Sixty times a year we need a panel for the nose of a cargo drone that ties the equipment tray to the hub above it and to both front leg sockets, against sideways sway. With the tray's top as z = 0 and the panel's outer face as y = 0, the hub's underside is at z = 175.7; the tray has 4.5 mm holes at x = ±35 and the hub at x = ±28, all 12.5 mm behind the face, and the sockets have M4 threads at x = ±120, z = 154, with 10 mm spacers before them. Half of the 19 kg above, at 1 g sideways, pushes its top with about 95 N, outdoors; other plates under the hub begin 23 mm behind the face up to x = ±90 and 8 mm behind it further out, and a generator drum turns 30 mm behind it.

Sideways load lies in the panel's plane, so thin sheet does it: 5052-H32, 1.52 mm, which bends without cracking at an inside radius of its own thickness.

Both ends are flanged back 21 mm. That reaches past the screws at 12.5 mm and stays 2 mm clear of the plates under the hub, as the upper flange ends at x = ±90. Clinch nuts pressed into the flanges let the screws be driven from the tray's and the hub's far sides, where a tool can reach.

The face is a T. A stem 104 wide stands on the tray, and a band 292 mm wide along the top reaches both sockets. Its holes are 5.5 mm for M4, to allow for the legs' position. A window, 76 × 64 mm, takes out 20 g and leaves 14 mm of stem on each side. There the 95 N bends each strip to about 34 MPa, against a yield of 193.

The part in CadQuery (millimetres):

```python
"""Front plate. The outer face is y = 0, the foot z = 0; both flanges are bent back."""

import math
import cadquery as cq

ARM_Z = 575  # tube axes above the floor
PLATE, HULL = 3.04, 2.28
THIN = 1.52
CLEAR = {3: 3.4, 4: 4.5, 5: 5.5, 6: 6.6, 8: 8.4}
HUB_HALF = 18  # from the tube axes to each plate
BAR_D = 16
SPLAY = 19
LEG_Y = 170
TRACK = 620
SLEEVE_D = 27
SKID_Z = SLEEVE_D / 2
SOCKET_HEAD = (38, 30)
DOUBLER_T = 6.35
CRADLE_Z = 338
KEEL_H = 30
TRAY_Z = CRADLE_Z + BAR_D / 2 + KEEL_H
TRAY_TOP = TRAY_Z + PLATE
BAND_SCREW = (-6, -15)
BAND_SPACER = 10
FRONT_Y = -LEG_Y - SOCKET_HEAD[1] / 2 - BAND_SPACER - THIN
FRONT_STEM, FRONT_BAND, FRONT_FLANGE, FRONT_HOLE = 52, 30, 21, (45, 6)
FRONT_SCREWS, FRONT_SCREW_Y = (35, 28), -184  # x in the lower and in the upper flange
DECK_Z = ARM_Z - HUB_HALF - HULL  # underside of the bottom plate
SOCKET_Z = DECK_Z - DOUBLER_T  # underside of the doublers, where the leg sockets seat
SIDES = (1, -1)


def tan(degrees):
    return math.tan(math.radians(degrees))


def leg_x(z):
    return TRACK / 2 - (z - SKID_Z) * tan(SPLAY)


def outline(points):
    """A polygon; a third number rounds that corner."""
    corners = [p[:2] for p in points]
    sketch = cq.Sketch().polygon([*corners, corners[0]])
    for x, y, radius in (p for p in points if len(p) > 2):
        sketch = sketch.vertices(cq.selectors.NearestToPointSelector((x, y, 0))).fillet(radius).reset()
    return sketch


def left_and_right(half):
    return [*half, *[(-p[0], *p[1:]) for p in reversed(half)]]


FRONT_H = DECK_Z - TRAY_TOP
FRONT_BEND = 2 * THIN  # outside radius
FRONT_FLANGES = (FRONT_STEM, 90)  # half widths, below and above
CLINCH_HOLE = 5.4
BAND_SCREWS = [(s * (leg_x(SOCKET_Z) + BAND_SCREW[0]), SOCKET_Z - TRAY_TOP + BAND_SCREW[1]) for s in SIDES]


def front_face():
    """The upright part of the front plate between its two bends: a band that follows the legs, and a stem with a window."""
    low, high, band = FRONT_BEND, FRONT_H - FRONT_BEND, FRONT_H - FRONT_BAND
    half = [
        (FRONT_STEM, low),
        (FRONT_STEM, band, 4),
        (146, band, 3),
        (146, band + 8, 3),
        (FRONT_FLANGES[1] + 34, high - 5, 3),
        (FRONT_FLANGES[1], high - 5, 1),
        (FRONT_FLANGES[1], high),
    ]
    window = cq.Workplane("XZ", origin=(0, 0, band - 36)).rect(76, 64).extrude(-THIN).edges("|Y").fillet(4)
    stem_hole = cq.Workplane("XZ").center(0, FRONT_HOLE[0]).circle(FRONT_HOLE[1] / 2).extrude(-THIN)
    band_holes = cq.Workplane("XZ").pushPoints(BAND_SCREWS).circle(CLEAR[5] / 2).extrude(-THIN)
    return (
        cq.Workplane("XZ")
        .placeSketch(outline(left_and_right(half)))
        .extrude(-THIN)
        .cut(window)
        .cut(stem_hole)
        .cut(band_holes)
    )


piece = front_face()
for z, way, half, x in zip((0, FRONT_H), SIDES, FRONT_FLANGES, FRONT_SCREWS):
    bend = [
        (0, z + way * FRONT_BEND),
        (0, z, FRONT_BEND - 0.001),
        (FRONT_FLANGE, z),
        (FRONT_FLANGE, z + way * THIN),
        (THIN, z + way * THIN, THIN - 0.001),
        (THIN, z + way * FRONT_BEND),
    ]
    flange = cq.Workplane("YZ", origin=(-half, 0, 0)).placeSketch(outline(bend)).extrude(2 * half)
    holes = (
        cq.Workplane("XY", origin=(0, 0, z))
        .pushPoints([(s * x, FRONT_SCREW_Y - FRONT_Y) for s in SIDES])
        .circle(CLINCH_HOLE / 2)
        .extrude(way * THIN)
    )
    piece = piece.union(flange.cut(holes))

result = piece
```
